This is the middle layer of a truck's steering servo: it joins a moulded deck above to a moulded cover 29.1 mm below, and carries 8.8 W away from the motor, outdoors in mud and water. Measured from the centre of its lower end, a 24 mm motor can stands upright at x = −13.8; 2.5 mm screws pass right through at (±28.8, ±10.8); M2 screws hold from above at (8.4, ±11.7) and from below at (−3, ±11.3); and a flat three-wire lead in a 7.9 × 4.7 mm rubber grommet, squeezed to 7.4 × 4.2 mm, leaves through the lower edge of the +x end. O-rings press on both end faces in a band from 62.1 × 26.2 to 64.1 × 28.2 mm, the whole must pass a 67 × 31 mm chassis opening, and 10,000 are needed a year.

Heat decides the material. A 2 mm nylon wall would add over 100 K between motor and air, while aluminium adds almost nothing. Every feature but the threads, the lead's notch and the end chamfers runs the full height, so one extruded section does the work, without draft.

The tube is 65.5 × 29.6 mm outside, which leaves 0.7 mm a side in the opening. Its 2 mm wall backs the seal band everywhere but at the notch. Two saddles, 10 mm wide, come within 0.2 mm of the can, a gap thin enough to fill with conductive silicone.

The corner screws run in 3 mm ports that open inward through 1.4 mm slits, so the die needs no closed cores there. Ribs on the long walls give the M2 threads their metal: 7.5 mm deep at the top and 4.5 mm below. After sawing, both ends are faced flat for the seals and chamfered 0.3 mm, the notch is milled, and the case is anodised against the wet.

The part in CadQuery (millimetres):

```python
"""Middle case."""

import math
import cadquery as cq

LENGTH, WIDTH, CORNER_R = 65.5, 29.6, 1
CASE_H = 29.1
MESH_1 = 0.3, 13, 79, 0.4, -0.4  # motor to gear 1
MESH_4 = 0.6, 15, 41, 0.35, -0.35  # gear 3 to output
OUTPUT_X = MESH_4[0] * (MESH_4[1] + MESH_4[2]) / 2  # the output shaft, from the centre of the case
MOTOR_X = -MESH_1[0] * (MESH_1[1] + MESH_1[2]) / 2
CASE_SCREW_X = 28.8
CASE_SCREW_Y = 10.8
TOP_SCREW_X = OUTPUT_X / 2
TOP_SCREW_Y = 11.7
BASE_SCREW_X = -3
BASE_SCREW_Y = 11.3
BASE_TAP_DEPTH = 4.5
M2 = 2
TOP_TAP_DEPTH = 7.5
CASE_SCREWS = [(sx * CASE_SCREW_X, sy * CASE_SCREW_Y) for sx in (1, -1) for sy in (1, -1)]
TOP_SCREWS = [(TOP_SCREW_X, sy * TOP_SCREW_Y) for sy in (1, -1)]
BASE_SCREWS = [(BASE_SCREW_X, sy * BASE_SCREW_Y) for sy in (1, -1)]
CASE_WALL, CASE_EDGE = 2, 0.3
PORT_D, PORT_SLIT, COLUMN_R = 3, 1.4, 2.7  # open screw ports in the corners
SADDLE_L, SADDLE_GAP, RIB_R = 10, 0.2, 2
NOTCH_W, NOTCH_H = 7.4, 4.2  # for the grommet
BORE_L, BORE_W = LENGTH - 2 * CASE_WALL, WIDTH - 2 * CASE_WALL
LIP_PLAY = 0.1
MOTOR_D = 24


def corner_blocks(radius, places=CASE_SCREWS):
    """What fills the corners, round the case screws."""
    return (
        cq.Workplane("XY")
        .pushPoints([(x + math.copysign(3, x), y + math.copysign(3, y)) for x, y in places])
        .rect(2 * radius + 6, 2 * radius + 6)
        .extrude(CASE_H)
        .edges("|Z")
        .fillet(radius)
    )


def side_blocks(radius, places):
    """What ties the screws along the sides to the walls."""
    return (
        cq.Workplane("XY")
        .pushPoints([(x, y + math.copysign(2, y)) for x, y in places])
        .slot2D(4 + 2 * radius, 2 * radius, 90)
        .extrude(CASE_H)
    )


def case_room():
    """Inside of the middle case, between its corner columns, saddles and ribs."""
    motor = cq.Workplane("XY", origin=(MOTOR_X, 0, 0))
    return (
        cq.Workplane("XY")
        .rect(BORE_L, BORE_W)
        .extrude(CASE_H)
        .cut(corner_blocks(COLUMN_R + LIP_PLAY))
        .cut(motor.rect(SADDLE_L, WIDTH).extrude(CASE_H))
        .union(motor.circle(MOTOR_D / 2 + SADDLE_GAP).extrude(CASE_H))
        .cut(side_blocks(RIB_R, TOP_SCREWS + BASE_SCREWS))
    )


def case_section():
    """Extruded tube with screw ports in its corners, saddles for the motor and ribs for the top and base screws."""
    bore = case_room()
    for x, y in CASE_SCREWS:
        angle = math.degrees(math.atan2(-math.copysign(1, y), -math.copysign(1, x)))
        port = cq.Workplane("XY", origin=(x, y, 0)).transformed(rotate=(0, 0, angle))
        bore = bore.union(port.circle(PORT_D / 2).extrude(CASE_H))
        bore = bore.union(port.rect(2 * COLUMN_R, PORT_SLIT, centered=(False, True)).extrude(CASE_H))
    bore = (
        bore.edges("|Z")
        .filter(
            lambda e: abs(abs(e.Center().x) - BORE_L / 2) < 1e-4
            or abs(abs(e.Center().y) - BORE_W / 2) < 1e-4
        )
        .fillet(0.5)
    )
    return (
        cq.Workplane("XY")
        .rect(LENGTH, WIDTH)
        .extrude(CASE_H)
        .edges("|Z")
        .fillet(CORNER_R)
        .faces("|Z")
        .edges()
        .chamfer(CASE_EDGE)
        .cut(bore)
    )


top_taps = (
    cq.Workplane("XY", origin=(0, 0, CASE_H))
    .pushPoints(TOP_SCREWS)
    .circle(M2 / 2)
    .extrude(-TOP_TAP_DEPTH)
)
base_taps = cq.Workplane("XY").pushPoints(BASE_SCREWS).circle(M2 / 2).extrude(BASE_TAP_DEPTH)
notch = cq.Workplane("XY", origin=(LENGTH / 2, 0, 0)).rect(4 * CASE_WALL, NOTCH_W).extrude(NOTCH_H)

result = case_section().cut(top_taps).cut(base_taps).cut(notch)
```
